- Two masts with laser receivers stand on brackets on a moving blade. This part braces the bracket's upright against swaying sideways.
- The upright is a steel tube, 60 × 30 mm and 272 mm high, its 30 mm side across the machine. It stands on a 3 mm steel plate that reaches 75 mm beyond it toward the machine's middle. The plate juts out from the blade, and the upright's middle is 100 mm out. Under the plate, two 3 mm ribs run out from the blade below the upright's inner and outer walls; there is none further in.
- The plate has three 8 mm drain holes in line across the machine: under the upright, under the mast and, so that one plate serves both sides, 41 mm inward of the upright.
- The outer side of the upright is taken up by the mast and its clamp.
- A 50 N pull at the receiver, 1.8 m up, puts about 84 N m into the foot of the upright, in either direction.
- It rides on a machine that vibrates, in concrete splashes.
- 600 a year, the same part left and right.

The upright is narrow in the direction that sways. On its own, 84 N m would press on the plate and its two ribs through walls only 30 mm apart, with 2.8 kN up and down. A brace that reaches 58 mm further, with a rib under its toe 55 mm from the upright, makes the foot 85 mm wide and brings this down to about 1 kN. It goes on the inner side, the only free one.

The toe stands 100 mm out from the blade, where 1 kN makes 100 N m. Spread over 90 mm of the plate's width, that would still be 740 N/mm² in bare plate, three times the yield strength of S235. The plate would give way first, and the upright's own walls would keep most of the load. So the bracket's designer is asked for a third rib like the other two, 3 mm thick, under the plate and 55 mm inward of the upright. It is 80 mm high at the blade and takes the 100 N m at about 30 N/mm².

That rib also pulls on the bracket's back, 3 mm plate that is screwed to the blade. The nearest two screws are 23 mm inward of the upright. The lower one, 70 mm below the bend, has to hold 1.4 kN. From the edge of its nut to the rib are 25 mm, which would bend the back, over 80 mm of its height, with 300 N/mm². So these two screws, with their holes in bracket and blade, are asked to move to 40 mm inward of the upright. That leaves 8.5 mm, and about 100 N/mm².

The brace would also stand across the inner drain hole, which would be open for 2.5 mm on either side of it. The welds would break off there and leave notches. That hole drains nothing on this side, so the bracket's designer is asked to leave it out of the plate. The same blank, bent the other way, then serves the other side.

It is a flat triangle of 3 mm S235, laser-cut, as thick as the plate it is welded to. It rises 160 mm, well over half the upright's height, and leaves 17 mm of plate beyond its toe for the weld to run round.

The corners are cut blunt, 12 mm high at the toe and 8 mm wide at the top. Sharp points would burn away in welding and leave notches where vibration starts cracks. Being flat, it turns over to serve either side.

CAD program (CadQuery, mm):

```python
"""Mast gusset."""

import cadquery as cq

MAST_BASE_T = 3

# The toe is to stand over the third rib that the bracket's designer is asked for, 55 from the upright
result = (
    cq.Workplane("YZ")
    .polyline([(0, 0), (58, 0), (58, 12), (8, 160), (0, 160)])
    .close()
    .extrude(MAST_BASE_T / 2, both=True)
)
```
